This is the rotating body of a wheel with its motor inside, for an indoor robot on wet-mopped floors. 800 are needed a year. z runs outboard along the axle from the tyre's mid-plane.

- Tyre: bonded on, bore 116 mm.
- Magnet ring: 102.9 mm outside, z −8 to 15, bonded in.
- Fixed windings: radius 33 to 45 mm, reaching z 18.
- Outboard bearing: 15 x 32 x 9 mm, z 11 to 20. The fixed axle ends at z 20.
- Encoder ring: bore 40.1 mm, z 11 to 14, turns with the hub.
- Inboard lid: spigot 102.9 mm, seats at z −19, six M3 screws on radius 54.75 mm.
- A snap-on cap covers the outboard face; its bead is 108.3 mm inside and catches at z 21.
- Load 233 N, torque up to 15 N m.

All the surfaces that matter are round and must share one axis, so I turn the hub from 6061-T6 bar and anodise it. The outboard side stays closed. Water then has only the lid side to enter by, and there one running seal is enough.

The 103 mm bore takes both the magnet ring and the lid's spigot. That leaves a 6.5 mm rim under the tyre, enough for the M3 threads, which are 9 mm deep.

Around the bearing stands a 40 mm boss. Its outside carries the encoder ring and its inside is the seat, turned to 31.98 mm for a light press. A relief behind the seat keeps the bearing's inner ring and the axle's end from rubbing. The pocket round the boss goes to z 19.5, which clears the windings by 1.5 mm and leaves a 3 mm face.

Outside, a 108 mm groove behind a 109.2 mm lip holds the cap.

The model, in FreeCAD:

```python
"""Hub."""

import math
import FreeCAD as App
import Part
from FreeCAD import Vector

LEAD = 0.5  # lead-in chamfers
TIGHT = 0.02
PITCH = {3: 0.5, 4: 0.7, 5: 0.8, 6: 1, 8: 1.25, 10: 1.5}
CORE = {3: 2.5, 4: 3.3, 5: 4.2, 6: 5, 8: 6.8, 10: 8.5}


def ring_of(radius, count, start=0):
    return [(radius * math.cos(math.radians(start + 360 * k / count)), radius * math.sin(math.radians(start + 360 * k / count))) for k in range(count)]


HUB_R, HUB_BORE, HUB_HALF, HUB_FACE, HUB_FLOOR = 58, 51.5, 19, 22.5, 11
HUB_POCKET, MAGNET_Z = (20, 47.5, 19.5), (-8, 15)  # inner radius, outer radius, floor
SNAP_R, SNAP_ROOT, SNAP_Z = 54.6, 54, 21
WHEEL_BEARING = (15, 32, 9, 20.4, 26.6)  # 6002: bore, outside, width, over the inner ring, inside the outer ring
WHEEL_SEAT = (WHEEL_BEARING[1] - TIGHT) / 2
LID_SCREWS = ring_of(54.75, 6)
HUB_OUTSIDE = [(SNAP_R - LEAD, HUB_FACE), (SNAP_R, HUB_FACE - LEAD), (SNAP_R, SNAP_Z), (SNAP_ROOT, SNAP_Z), (SNAP_ROOT, HUB_HALF), (HUB_R - LEAD, HUB_HALF), (HUB_R, HUB_HALF - LEAD), (HUB_R, LEAD - HUB_HALF), (HUB_R - LEAD, -HUB_HALF)]
HUB_INSIDE = [(HUB_BORE + LEAD, -HUB_HALF), (HUB_BORE, LEAD - HUB_HALF), (HUB_BORE, HUB_FLOOR), (WHEEL_SEAT + LEAD, HUB_FLOOR), (WHEEL_SEAT, HUB_FLOOR + LEAD), (WHEEL_SEAT, 20), (13.5, 20), (13.5, 20.8)]


def outline_of(points):
    corners = [Vector(x, 0, z) for x, z in points]
    return Part.Face(Part.makePolygon(corners + corners[:1]))


def bores(shape, z, points, d, depth):
    for x, y in points:
        shape = shape.cut(Part.makeCylinder(d / 2, depth, Vector(x, y, z)))
    return shape


def tapped(shape, z, points, d, depth):
    """Blind threads, drilled three pitches deeper."""
    shape = bores(shape, z, points, d, depth)
    return bores(shape, z, points, CORE[d], depth + 3 * PITCH[d])


hub = outline_of([(0, HUB_FACE), *HUB_OUTSIDE, *HUB_INSIDE, (0, HUB_INSIDE[-1][1])]).revolve(Vector(0, 0, 0), Vector(0, 0, 1), 360)
for outer, floor in ((HUB_BORE, MAGNET_Z[1]), HUB_POCKET[1:]):  # room for the magnets, the windings and the encoder ring
    base = Vector(0, 0, HUB_FLOOR)
    room = Part.makeCylinder(outer, floor - HUB_FLOOR, base)
    room = room.cut(Part.makeCylinder(HUB_POCKET[0], floor - HUB_FLOOR, base))
    hub = hub.cut(room)
hub = tapped(hub, -HUB_HALF, LID_SCREWS, 3, 9)

result = hub
Part.show(result)
```
